Chips thrown up by a milling cutter land on this cover, which slopes down over the wheels of a plate beveling machine. It also carries the top end of a hinged chip curtain. Datum: x from mid-width, y forward from the machine body's front face, z up from the plate.

- Body face at y 0, with M4 threads at x ±104, z 104.5. The roof sheet's front edge, up to z 109.5, is to be covered too.
- Wheel cover: front face at y 53, top at z 68, the edge between them rounded to a 3 mm radius, M4 fixing points at x 0 and ±101, z 58.
- Arms to both sides, inner faces at x ±113.
- Curtain: a flat 1 mm leaf, 220 wide and 50 long, lies on the slope. Its two M4 screws are 179 apart, 16.5 from the leaf's top edge, and can't be reached from below.
- The curtain weighs about 0.7 kg.
- 300 a year.

One bent strip does the job: a lip against the body, a 30° slope, and a lip against the wheel cover. It is laser-cut from 2 mm DC01 steel, bent twice and powder-coated.

The slope falls 30.6 mm over its 53 mm run and is 61 mm long, enough for the curtain's 50 mm leaf. It passes just over the wheel cover's top edge. The upper lip ends at z 109.5, level with the roof sheet, and so hides that sheet's edge from chips.

The strip is 225 mm wide, which leaves 0.5 mm to each arm. Five 4.5 mm holes take the M4 screws. Nobody can hold a nut under the slope, so two 5.4 mm holes take press-in M4 nuts for the curtain, 19 mm down from the upper bend.

The model, in OpenSCAD:

```openscad
// Chute cover. Here y runs backward, and the body's front face is at y 117; x and z are as in the brief.

$fn = 96;

SIDES = [1, -1];  // right, left
BODY_FRONT = 117;
BODY_TOP = 108;
SHEET = 1.5;
COVER_FRONT = 64;
FRONT_SLOPE = 30;
ARM_IN = 113;

ROOT_SCREWS = [for (s = SIDES) [s * 89.5, -19]];

y = BODY_FRONT - 2;
z = 99.5;
knee = z - (y - COVER_FRONT + 2) * tan(FRONT_SLOPE);
drop = 2 * tan((90 - FRONT_SLOPE) / 2);  // from a corner of the top face to its mate below

// centres of the bends
upper_bend = [y - 2, z + drop];
lower_bend = [COVER_FRONT + 2, knee - 2 * drop];

eps = 0.01;

// Points of an arc from angle a to angle b.
function arc(centre, r, a, b, steps = 16) =
    [for (i = [0 : steps])
        let (t = a + (b - a) * i / steps)
        centre + r * [cos(t), sin(t)]];

// A hole down from the plane z = 0.
module hole(d, depth) {
    translate([0, 0, -depth - eps])
        cylinder(d = d, h = depth + 2 * eps);
}

module profile() {
    // inside of the bends has radius 2, outside 4
    polygon(concat(
        [[y, BODY_TOP + SHEET]],
        arc(upper_bend, 2, 0, FRONT_SLOPE - 90),
        arc(lower_bend, 4, 90 + FRONT_SLOPE, 180),
        [[COVER_FRONT - 2, 52], [COVER_FRONT, 52]],
        arc(lower_bend, 2, 180, 90 + FRONT_SLOPE),
        arc(upper_bend, 4, FRONT_SLOPE - 90, 0),
        [[BODY_FRONT, BODY_TOP + SHEET]]
    ));
}

module cover() {
    difference() {
        rotate([90, 0, 90])
            linear_extrude(height = 2 * (ARM_IN - 0.5), center = true)
                profile();

        // screws through the upper and lower flanges
        for (s = SIDES)
            translate([s * 104, BODY_FRONT - 2, 104.5])
                rotate([90, 0, 0])
                    hole(4.5, 2);
        for (x = [-101, 0, 101])
            translate([x, COVER_FRONT - 2, 58])
                rotate([90, 0, 0])
                    hole(4.5, 2);

        // clinch nuts in the slope
        translate([0, y, z])
            rotate([FRONT_SLOPE, 0, 0])
                for (p = ROOT_SCREWS)
                    translate(p)
                        hole(5.4, 2);
    }
}

cover();
```
